The cross-beam of a gantry router carries a 142 kg carriage over ±800 mm, its weight about 300 mm in front, with 400 N at the cutter 400 mm below. From the beam's centre (x along, y rearward, z up), columns with cable ways stand at x ±777; carriage rails, 2020 mm long, run in front at z ±100; M6 buffer screws sit in front at x ±980 ±35, and M8 switch flags on top at x ±810, y −60; the rear takes M8 brackets at x ±370 ±45, z −60 and −92, M5 units at x ±43 and −530 ±78 (z −62) and −930 ±63 (z 0), M6 earths at x −800 and −755, z −82, the main cables at x −777, z 10, and leads at x −660 and −110, z −62. It must pass a 2.34 m doorway; 150 a year.

Bending and twist both reach the cutter, so the section should be closed. I take a 200 × 250 × 8 mm S235 tube, 250 mm upright, which gives the two rails their 200 mm spacing on one face.

Over 1554 mm between columns, the carriage's 1.4 kN sags it FL³/48EI ≈ 0.009 mm, and 400 N sideways bends it less than 0.004 mm. The overhung weight twists it by about 0.01 mm at the cutter. A lighter tube would do for strength, but threads are cut straight into this wall, and 8 mm gives M8 screws a full diameter of engagement.

At 2120 mm the tube runs 50 mm past each rail end, which leaves full wall round the outer buffer screws at 1015 mm, and it passes the doorway.

The hollow is the cable duct: 80 mm openings above both columns and one at the rear, with two 30 mm holes for leads. All holes are made after the rail seats are welded on, so welding cannot shift them.

CAD program (CadQuery, mm):

```python
"""Beam tube."""

import math
import cadquery as cq

BOTH = (-1, 1)


def grid(us, vs):
    return [(u, v) for u in us for v in vs]


def about(*halves):
    return [s * h for h in halves for s in BOTH]


X_TRAVEL = 1600
OVERRUN = 10  # the flags stand this far past the travel: the switches trip 2 past it; the buffers meet at 13
GANTRY_Y, CARRIAGE_X = 1080, -125
COLUMN_X = 777
WAY_D = 80
BEAM_W, BEAM_H, BEAM_WALL, BEAM_R = 200, 250, 8, 20
BEAM_Z = 1182
BEAM_L = 2120
X_BUFFER_X = 980
X_BUFFER_SCREWS = about(35)
X_SWITCH_Y = 1020
PUSHER_X = 370
PUSHER_SHELF = 1152
PUSHER_SCREWS = (about(45), (-62, -30))
LINK = 58
X_CHAIN = [0] + [-24] * 5 + [-21] * 2 + [-17] * 4 + [-31, -68, -106, -143] + [-180] * 9
X_CHAIN_Z = 1594
AIR_VALVE = (70, 30, 28)
SENSOR_HUB = (140, 50, 25)
OIL_PUMP = (110, 190, 100)
EAR = 8
PUSHER_VALVE_AT, BEAM_HUB_AT, OIL_PUMP_AT = (0, -62), (-530, -62), (-930, 0)
HUB_WAY_X = -660
VALVE_WAY_X = -110
LEAD_WAY_D = 30
BEAM_EARTH = ((-800, -755), -82)


def pivots(headings):
    """The pivots of a cable chain in its plane, from the moving end."""
    points = [(0, 0)]
    for a in headings:
        points.append((points[-1][0] + LINK * math.cos(math.radians(a)), points[-1][1] + LINK * math.sin(math.radians(a))))
    return points


def ears(unit, x=0):
    return [x + s * (unit[0] / 2 + EAR) for s in BOTH]


X_CHAIN_END = pivots(X_CHAIN)[-1]
X_CHAIN_FIXED_Z = X_CHAIN_Z + X_CHAIN_END[1]

# Diameter and (x, z) points of the holes in the back wall
BACK_HOLES = [
    (WAY_D, [(-COLUMN_X, X_CHAIN_FIXED_Z - BEAM_Z)]),
    (LEAD_WAY_D, grid((HUB_WAY_X, VALVE_WAY_X), [BEAM_HUB_AT[1]])),
    (8, grid([x + s for x in about(PUSHER_X) for s in PUSHER_SCREWS[0]], [PUSHER_SHELF + z - BEAM_Z for z in PUSHER_SCREWS[1]])),
    (5, [(x, at[1]) for unit, at in ((AIR_VALVE, PUSHER_VALVE_AT), (SENSOR_HUB, BEAM_HUB_AT), (OIL_PUMP, OIL_PUMP_AT)) for x in ears(unit, at[0])]),
    (6, grid(BEAM_EARTH[0], BEAM_EARTH[1:])),
]


def drill(plane, origin, d, points, depth):
    """The cutter for a row of holes; threads are plain, at their major diameter."""
    return cq.Workplane(plane, origin=origin).pushPoints(points).circle(d / 2).extrude(depth)


def make_beam_tube():
    inside = (
        cq.Workplane("XY")
        .box(BEAM_L, BEAM_W - 2 * BEAM_WALL, BEAM_H - 2 * BEAM_WALL)
        .edges("|X")
        .fillet(BEAM_R - BEAM_WALL)
    )
    beam = cq.Workplane("XY").box(BEAM_L, BEAM_W, BEAM_H).edges("|X").fillet(BEAM_R).cut(inside)

    # Column ways in the bottom, switch screws in the top
    beam = beam.cut(drill("XY", (0, 0, -BEAM_H / 2), WAY_D, grid(about(COLUMN_X), [0]), BEAM_WALL))
    switches = grid(about(X_TRAVEL / 2 + OVERRUN), [X_SWITCH_Y - GANTRY_Y])
    beam = beam.cut(drill("XY", (0, 0, BEAM_H / 2), 8, switches, -BEAM_WALL))

    # Buffer screws in the front
    buffers = grid([x + s for x in about(X_BUFFER_X) for s in X_BUFFER_SCREWS], [0])
    beam = beam.cut(drill("XZ", (0, -BEAM_W / 2, 0), 6, buffers, -BEAM_WALL))

    for d, points in BACK_HOLES:
        beam = beam.cut(drill("XZ", (0, BEAM_W / 2, 0), d, points, BEAM_WALL))
    return beam


result = make_beam_tube()
```
